The moving blade of a transfer switch pole passes its 63 A through a flexible braid. We need the fixed piece that connects this braid to the cable clamp. Take y from the shaft's axis toward the clamp, and heights off the base.

- Clamp: a cage, 10.4 wide inside, from y 27.5 to 37.5. Its M5 screw bears down with about 2 kN; the cable's flat blade is pulled up from below, its top face at height 50.
- Braid: flat, four ropes of 2 mm side by side, 48 mm free. It comes from the top of the blade's tail, which stands over the shaft at height 57, and should hang in one wide bow, since it flexes at each of 1,500 changeovers.
- Chamber: 12.8 wide, its end wall at y 25. The housing's top is at height 52, under a lid; a groove in it, 10.3 wide and 2 deep, leads over that wall and past the clamp to y 39.9. A 2 mm rib rises from the floor to height 32. It has a slot from y 21.4 to 23.6, open upward from height 27.7.
- A thin sensing lead may end near the top.

Make it for 24,000 a year.

An angle of copper strip is enough: a tongue for the clamp and a leg for the braid. It is 10 mm wide, against 8 mm of braid, and 2 mm thick: 63 / 20 = 3.2 A/mm2. With one bend it suits a progressive die, and silver plating keeps the clamped face from oxidising.

The tongue has its underside at height 50 and runs on to y 39.8, right through the cage, so the screw's end bears wholly on it.

The leg hangs at y 22.5, inside the chamber's end wall, and reaches down to height 28. Its last 4 mm stand in the rib's slot, which holds it against the pull of the moving braid.

The braid is welded to the side that faces the shaft, just above the rib. So low an end lets the 48 mm hang in one wide bow from the top of the blade's tail. Fixed near the knee, its two ends would lie closer together and the same length would have to fold more tightly.

The model, in CadQuery:

```python
"""Braid terminal. Heights are as in the brief, but the clamp lies toward -y."""

import cadquery as cq

BLOCK_H = 52
STRIP_W, STRIP_T, STRIP_R, STRIP_LEG, STRIP_END = 10, 2, 1.6, 22.5, 39.8
BRAID_LEG_Z = 28

outer_y = -STRIP_LEG + STRIP_T / 2
inner_y = -STRIP_LEG - STRIP_T / 2

terminal = (
    cq.Workplane("YZ")
    .polyline([
        (-STRIP_END, BLOCK_H),
        (outer_y, BLOCK_H),
        (outer_y, BRAID_LEG_Z),
        (inner_y, BRAID_LEG_Z),
        (inner_y, BLOCK_H - STRIP_T),
        (-STRIP_END, BLOCK_H - STRIP_T),
    ])
    .close()
    .extrude(STRIP_W / 2, both=True)
)

# bend: inside radius STRIP_R, outside radius STRIP_R + STRIP_T
terminal = (
    terminal
    .edges("|X").edges(cq.selectors.NearestToPointSelector((0, inner_y, BLOCK_H - STRIP_T)))
    .fillet(STRIP_R)
)
terminal = (
    terminal
    .edges("|X").edges(cq.selectors.NearestToPointSelector((0, outer_y, BLOCK_H)))
    .fillet(STRIP_R + STRIP_T)
)

result = terminal
```
